- Side wall and half the roof of a small linear actuator, one on each flank. Widths are from the centreline, heights from the underside.
- End blocks, 476 mm apart, are 65 mm wide and 42 mm high, and the wall should continue them flush. Their noses reach in under it with flanks at 30.9 mm, from height 9 to 22.5, and an M4 thread at height 19, 8 mm from each end. Above the flanks they slope in to 21 mm at height 35, and only a rib 11.8 mm out goes on to the top.
- Inside: base plate to 30 mm out and 9 high; ball block to 30 mm out and 23.5 high; carriage to 26 mm out up to 39.3, above that to 11.3 mm.
- On top, a 30 mm wide magnetic steel strip covers the slot between both walls. It is held by self-adhesive magnet strip, 3 x 1 mm.
- Sensors screw on at height 32, anywhere along the length, with M3 square nuts (5.5 mm wide, 2.4 thick).
- Hands press on the flanks.
- 800 a year; other lengths follow.

Everything this wall does is the same along its length, so one extrusion in 6063-T6 carries it all. After sawing to 475.6 mm it needs only two 4.5 mm holes and a length of gliding tape. They sit symmetrically, and the same piece serves on either flank.

The wall is 1.6 mm thick, which fills the step between the noses and the flush outside. The roof reaches in to 12 mm, 0.7 mm from the carriage's neck. Its edge has a rebate 3 mm wide and 1 mm deep, so the magnet strip ends level with the top and the steel strip lies flat.

The sensor slot has a 3.4 mm mouth and a 5.9 mm chamber that keeps a square nut from turning. The metal behind it comes in to 27 mm, 1 mm clear of the carriage.

At the bottom the wall thickens to 2.2 mm. If a hand presses it in, this heel meets the base after 0.3 mm, before the wall can touch the ball block 0.9 mm away.

Near the top the heel does not help. Between its screws the wall is a beam of 460 mm with about 3000 mm⁴ against sideways bending, so a push of some 70 N halfway along closes the 0.7 mm at the roof's edge. The roof would then rub on the carriage's neck, metal on metal. So a self-adhesive polyethylene gliding tape, 7 mm wide and 0.5 mm thick, runs the whole length of the wall on the back of the sensor slot, from height 28.5 to 35.5. It meets the carriage's flank after 0.5 mm, at some 50 N, and the pressed wall slides on it. Even if the wall tilts about its foot, the tape's upper edge touches when the top has moved only 0.5 × 42 / 35.5 = 0.6 mm. The tape reaches in to 26.5 mm and so clears the sloping noses, which are 26.15 mm out at height 28.5.

CAD program (build123d, mm):

```python
"""Narrow side cover."""

import math
from functools import cache
from build123d import *

CLEAR = {3: 3.4, 4: 4.5, 5: 5.5, 6: 6.6}
NARROW_STROKE = 300
SLOT_MOUTH, SLOT_LIP, SLOT_HIGH, SLOT_DEEP = 3.4, 1.2, 5.9, 4.2  # T-slot for M3 square nuts, DIN 557
N_WIDTH = 65
N_HEIGHT = 42
N_LENGTH = NARROW_STROKE + 260
N_HALF = N_WIDTH / 2
N_END_T = 6
N_BLOCK_L = 78
N_BODY = N_LENGTH - N_BLOCK_L - N_END_T  # base and side covers
N_WALL = 1.6
N_SLOT_Z = 32
N_SLOT_WALL = 1.3  # on its back lies a gliding tape, 7 x 0.5, which meets the carriage before the roof's edge does
N_OPEN = 12
N_SIDE_IN = 8
N_SIDE_Z = 19
MAGNET_W, MAGNET_T, N_LEDGE_T = 3, 1, 1.2  # a magnet strip lies in a rebate along each edge of the slot, under the sealing strip
N_HEEL_T, N_HEEL_H = 2.2, 8  # a side cover that is pressed in meets the base with this heel before it meets the ball block


def corners(points):
    """For each corner (u, v, radius): where its rounding starts, its middle and its end, and the radius, negative for a right turn."""
    out = []
    for i, p in enumerate(points):
        here, r = Vector(p[:2]), p[2] if len(p) > 2 else 0
        back, on = ((Vector(points[(i + k) % len(points)][:2]) - here).normalized() for k in (-1, 1))
        half = math.radians(back.get_angle(on)) / 2
        reach = r / math.tan(half)
        middle = here + (back + on).normalized() * (r / math.sin(half) - r) if r else here
        out.append((here + back * reach, middle, here + on * reach, math.copysign(r, on.cross(back).Z)))
    return out


def outline(points):
    """The face inside a polygon with rounded corners."""
    edges, turns = [], corners(points)
    for (start, middle, end, r), after in zip(turns, turns[1:] + turns[:1]):
        if r:
            edges.append(Edge.make_three_point_arc(start, middle, end))
        if (after[0] - end).length > 1e-5:
            edges.append(Edge.make_line(end, after[0]))
    face = Face(Wire(edges))
    return face if face.normal_at().Z > 0 else -face


def turned(points):
    """The solid of a half section (radius, z) about Z."""
    return Solid.revolve(Plane.XZ * outline(points), 360, Axis.Z)


def through(d, deep):
    add(turned([(0, 0), (d / 2, 0), (d / 2, -deep), (0, -deep)]), mode=Mode.SUBTRACT)


def facing(way, at):
    """The plane at that coordinate which looks along way. Its u and v are (y, z) across x, (x, z) across y and (x, y) across z; u is reversed on -x and +y, v on -z."""
    normal = Vector({"X": (1, 0, 0), "Y": (0, 1, 0), "Z": (0, 0, 1)}[way[1]])
    u = {"+X": (0, 1, 0), "-X": (0, -1, 0), "+Y": (-1, 0, 0)}.get(way, (1, 0, 0))
    return Plane(origin=normal * at, x_dir=u, z_dir=normal * int(way[0] + "1"))


def t_slot(flank, z):
    """The sensor slot in a flank, going up."""
    lip, back, m, h = flank - SLOT_LIP, flank - SLOT_DEEP, SLOT_MOUTH / 2, SLOT_HIGH / 2
    return [(flank, z - m, 0.4), (lip, z - m, 0.4), (lip, z - h, 0.3), (back, z - h, 0.4), (back, z + h, 0.4), (lip, z + h, 0.3), (lip, z + m, 0.4), (flank, z + m, 0.4)]


def side_cover_section():
    wall, boss, top = N_HALF - N_WALL, N_HALF - SLOT_DEEP - N_SLOT_WALL, N_HEIGHT - N_WALL
    low, high = (N_SLOT_Z + s * (SLOT_HIGH / 2 + N_SLOT_WALL) for s in (-1, 1))
    edge, seat = N_OPEN + MAGNET_W, N_HEIGHT - MAGNET_T
    ledge = [(edge, N_HEIGHT), (edge, seat), (N_OPEN, seat), (N_OPEN, seat - N_LEDGE_T, 0.5), (edge + 1, seat - N_LEDGE_T, 1), (edge + 2, top, 1)]
    return [(N_HALF, 0, 0.5), *t_slot(N_HALF, N_SLOT_Z), (N_HALF, N_HEIGHT, 1.5), *ledge, (wall, top, 1), (wall, high, 1),
            (boss, high, 0.5), (boss, low, 0.5), (wall, low, 1), (wall, N_HEEL_H + 0.6, 0.5), (N_HALF - N_HEEL_T, N_HEEL_H, 0.5), (N_HALF - N_HEEL_T, 0, 0.5)]


N_COVER_L = N_BODY - 0.4
N_COVER_HOLES = [(s * (N_BODY / 2 - N_SIDE_IN), N_SIDE_Z) for s in (-1, 1)]


@cache
def make_narrow_side_cover():
    """x = 0 is its middle; it serves on either side."""
    with BuildPart() as part:
        with BuildSketch(Plane.YZ):
            add(outline(side_cover_section()))
        extrude(amount=N_COVER_L / 2, both=True)
        with Locations(facing("+Y", N_HALF)), Locations(*N_COVER_HOLES):
            through(CLEAR[4], N_WALL)
    return part.part


result = make_narrow_side_cover()
```
